Each roller of a pool cleaner is split at the machine's middle plane, and each half needs a hub at its inner end. The hub takes the drive from the axle to the roller's tube and runs in a plain bearing.

Distances are from the middle plane, along the roller. The axle is an 8 mm hexagon that starts at 1.5 mm. The bearing's bore is about 16 mm, and its face is at 5.1 mm. The other half's hub comes up to the middle plane from the far side. The tube is PVC, 50 mm outside and 46 mm inside, and starts at 8.5 mm. A rubber sleeve, 54 mm over its skin, covers the tube and must not creep off this end.

Torque reaches 2.1 N m on land. The tube floods and must drain. Make 120,000 a year for chlorinated water.

ABS takes the solvent cement that also bonds PVC, so the hub can be glued into the tube without a screw or pin. Its spigot is 45.9 mm across and 8 mm long, which leaves 0.1 mm for the cement.

A 3 mm disc, 62 mm across, closes the tube's end. It stands 4 mm proud of the rubber's skin all round and stops the sleeve. Six 7 mm holes in the disc let the water out.

The journal is 15.5 mm across, for about 0.5 mm of play in the bearing, and ends 0.6 mm short of the middle plane. The disc stands 0.4 mm off the bearing's face, so a roller half can slide in that far. A journal that ended at 0.3 mm would then come 0.1 mm past the middle plane, and two such halves would rub; this one still stops 0.2 mm short of it.

The hexagon bore runs on into the tube to 22 mm, so that about 20 mm of it lies round the axle. Spread evenly, 2.1 N m would make roughly 10 MPa on the ABS. But the bore must stay free on the axle, and with draft all along it would bear almost only at its narrow end: the play across the flats would be 0.17 mm at the axle's end and 0.6 mm at 22 mm, so the axle would bear at its end after turning about 2°, and at 22 mm only after about 9°. If a quarter of the length carried the torque, the pressure would be 40 MPa, about where ABS yields. The axle couldn't slip round, as it is 9.2 mm over its corners, but the bore would bruise and the play grow. So the bore is parallel from the journal's end to 12 mm, 8.17 mm across flats, and has draft only from there to 22 mm, where it is 8.38 mm. The axle bears evenly over 10.5 mm, with about 20 MPa, half of ABS's yield. The parallel length needs a polished core, so that the hub comes off it.

The model, in build123d:

```python
"""Roller hub. Cemented into a roller half at the middle; it is driven by the axle and runs in the plain bearing."""

from math import atan2, copysign, cos, radians, sin, sqrt, tan
from build123d import *

WALL = 3
DRAFT = 0.6
CEMENT_GAP = 0.1                            # on the diameter of a solvent joint
AXLE_HEX = 8
MAT_X = (8.5, 152)
TUBE_D = 50
TUBE_WALL = 2
HUB_JOURNAL = 15.5
HUB_D = 62
HUB_X = (0.6, 22)                           # the roller half can slide in by 0.4
BORE_PLAY, BORE_GRIP = 0.17, 12             # across the axle's flats; the bore is parallel up to here
CUT = Mode.SUBTRACT
SKETCH_PLANES = {"X": (Plane.YZ, 1), "Y": (Plane.XZ, -1), "Z": (Plane.XY, 1)}


def outline(corners, inset=0):
    """A face through corners (u, v) or (u, v, radius), moved in by inset."""
    if sum(a[0] * b[1] - b[0] * a[1] for a, b in zip(corners, corners[1:] + corners[:1])) < 0:
        corners = corners[::-1]
    points, arcs = [Vector(*c[:2]) for c in corners], []
    for k, corner in enumerate(corners):
        before, after = (points[k] - points[k - 1]).normalized(), (points[(k + 1) % len(points)] - points[k]).normalized()
        turn = atan2(before.cross(after).Z, before.dot(after))
        inward = Vector(-before.Y - after.Y, before.X + after.X).normalized()
        at = points[k] + inward * (inset / cos(turn / 2))
        radius = max(corner[2] - copysign(1, turn) * inset, 0.6) if corner[2:] and corner[2] else 0
        reach, bulge = radius * abs(tan(turn / 2)), copysign(radius / cos(turn / 2) - radius, turn)
        arcs.append((at - before * reach, at + inward * bulge, at + after * reach))
    edges = []
    for arc, following in zip(arcs, arcs[1:] + arcs[:1]):
        if (arc[2] - arc[0]).length > 1e-6:
            edges.append(Edge.make_three_point_arc(*arc))
        if (following[0] - arc[2]).length > 1e-6:
            edges.append(Edge.make_line(arc[2], following[0]))
    return Face(Wire(edges))


def hexagon(flats):
    return outline([polar(flats / sqrt(3), 60 * k) for k in range(6)])


def polar(radius, angle):
    return radius * cos(radians(angle)), radius * sin(radians(angle))


def laid(solid, axis, start, end):
    plane, sign = SKETCH_PLANES[axis]
    return (solid if (end - start) * sign > 0 else solid.mirror(Plane.XY)).moved(plane.offset(start * sign).location)


def prism(axis, start, end, face, draft=0):
    rise = Vector(0, 0, abs(end - start))
    return laid(Solid.extrude_taper(face, rise, draft) if draft else Solid.extrude(face, rise), axis, start, end)


def pad(axis, start, end, *faces, draft=DRAFT, mode=Mode.ADD):
    """Extrudes the faces."""
    add([prism(axis, start, end, face, draft) for face in faces], mode=mode)


def pocket(axis, start, end, *faces, draft=DRAFT):
    pad(axis, start, end, *faces, draft=draft, mode=CUT)


def bosses(axis, start, end, d, places=((0, 0),), draft=DRAFT, mode=Mode.ADD):
    length = abs(end - start)
    one = Solid.make_cone(d / 2, d / 2 - length * tan(radians(draft)), length) if draft else Solid.make_cylinder(d / 2, length)
    add([laid(one.moved(Pos(*at)), axis, start, end) for at in places], mode=mode)


def holes(axis, start, end, d, places=((0, 0),), draft=0):
    bosses(axis, start, end, d, places, draft, CUT)


def revolved(corners):
    return Solid.revolve(outline(corners).moved(Plane.XZ.location), 360, Axis.Z)


def turned(corners, axis="Z", places=((0, 0),), mode=Mode.ADD):
    """Revolves a section of (radius, place along the axis)."""
    add([laid(revolved(corners).moved(Pos(*at)), axis, 0, 1) for at in places], mode=mode)


def tube_spigot(root, tip, play):
    """Centres the roller tube."""
    r, way = (TUBE_D - play) / 2 - TUBE_WALL, copysign(1, tip - root)
    turned([(r - 2.5, root), (r, root), (r - 0.1, tip - way), (r - 0.6, tip), (r - 2.3, tip)])


with BuildPart() as hub:
    bosses("Z", MAT_X[0] - WALL, MAT_X[0], HUB_D, draft=0)
    bosses("Z", MAT_X[0] - WALL, HUB_X[0], HUB_JOURNAL)
    chamfer(hub.edges().sort_by(Axis.Z)[0], 0.4)
    bosses("Z", MAT_X[0], HUB_X[1], HUB_JOURNAL)
    tube_spigot(MAT_X[0], MAT_X[0] + 8, CEMENT_GAP)
    # the axle's bore: draft down to the grip, then parallel, on a polished core
    pocket("Z", HUB_X[1], BORE_GRIP, hexagon(AXLE_HEX + BORE_PLAY + 2 * (HUB_X[1] - BORE_GRIP) * tan(radians(DRAFT))))
    pocket("Z", BORE_GRIP, HUB_X[0], hexagon(AXLE_HEX + BORE_PLAY), draft=0)
    holes("Z", MAT_X[0] - WALL, MAT_X[0], 7, [polar(14.5, 60 * k) for k in range(6)])      # let the water out

result = hub.part
```
